- Lets a screw through the chassis wall hold the lower front corner of a robot's ABS hood.
- Datum: the screw's axis where it leaves the wall's inner face. The screw is horizontal and square to the wall.
- The wall is 3 mm steel; the screw is M5 × 10, fitted from outside and undone whenever the hood comes off.
- The hood is lowered with a block at each side between two such walls, welded and coated, whose inner faces are 536 mm apart.
- The hood's front is a vertical bowed sheet. Its inner face has a radius of 515.6 mm, centred 412 mm behind the datum and 268 mm inboard of the wall's face.
- The joint to the hood must leave no mark on its outside.
- It holds the hood's own weight and knocks, indoors. 120 a year.

A fixing that leaves the hood's face clean has to be bonded, so the block is ABS like the hood and one solvent or adhesive suits both. It is routed from 20 mm sheet, which needs no mould.

The front edge follows the hood's inner radius of 515.6 mm, so the glue line is even over the full 20 mm height. The side against the wall is flat. The block reaches 30 mm inboard, and from 14 mm behind the screw to the hood: 43 mm long at the wall, 59 mm at its inner side. Two blocks that filled the whole 536 mm between the walls would leave no room for paint or weld distortion. The side against the wall therefore stands 0.5 mm back from it, which makes 535 mm over both blocks; the screw then draws the gap closed.

Threads cut in ABS would wear out with repeated removal. A hole 13 mm deep takes a heat-set M5 insert 8 mm long. Through the 3 mm wall the screw reaches 7 mm into it, and the hole leaves room beyond its tip. The hole is 6.4 mm wide, which suits common M5 inserts; in one of 6 mm they would go in askew or push up a bead of ABS. If the insert's maker gives another size, that one holds.

The part in CadQuery (millimetres):

```python
"""Nose block. x runs forward, y outward to the wall, z up; the brief's datum lies at (308, 268, 0)."""

import cadquery as cq

HOOD_FRONT = 416
HOOD_BOW = 520
HOOD_WALL = 4.4  # formed from 8 mm sheet
BOW_X = HOOD_FRONT - HOOD_BOW
BLOCK_T = 20
NOSE_SCREW, NOSE_REAR = (308, 230), 294
INSERT_D = 6.4  # the hole for common M5 heat-set inserts
INSERT_HOLE = 13
WALL_Y = 268
FIT_GAP = 0.5  # a side, as the hood goes down between the welded and coated walls
WALL_FIT = WALL_Y - FIT_GAP

bow = (
    cq.Workplane("XY")
    .center(BOW_X, 0)
    .circle(HOOD_BOW - HOOD_WALL)
    .extrude(BLOCK_T / 2, both=True)
)

block = (
    cq.Workplane("XY")
    .moveTo(NOSE_REAR, WALL_Y - 30)
    .lineTo(HOOD_FRONT, WALL_Y - 30)
    .lineTo(HOOD_FRONT, WALL_FIT)
    .lineTo(NOSE_REAR, WALL_FIT)
    .close()
    .extrude(BLOCK_T / 2, both=True)
    .intersect(bow)
    .faces(">Y")
    .workplane(origin=(NOSE_SCREW[0], WALL_FIT, 0))
    .hole(INSERT_D, INSERT_HOLE)
)

result = block
```
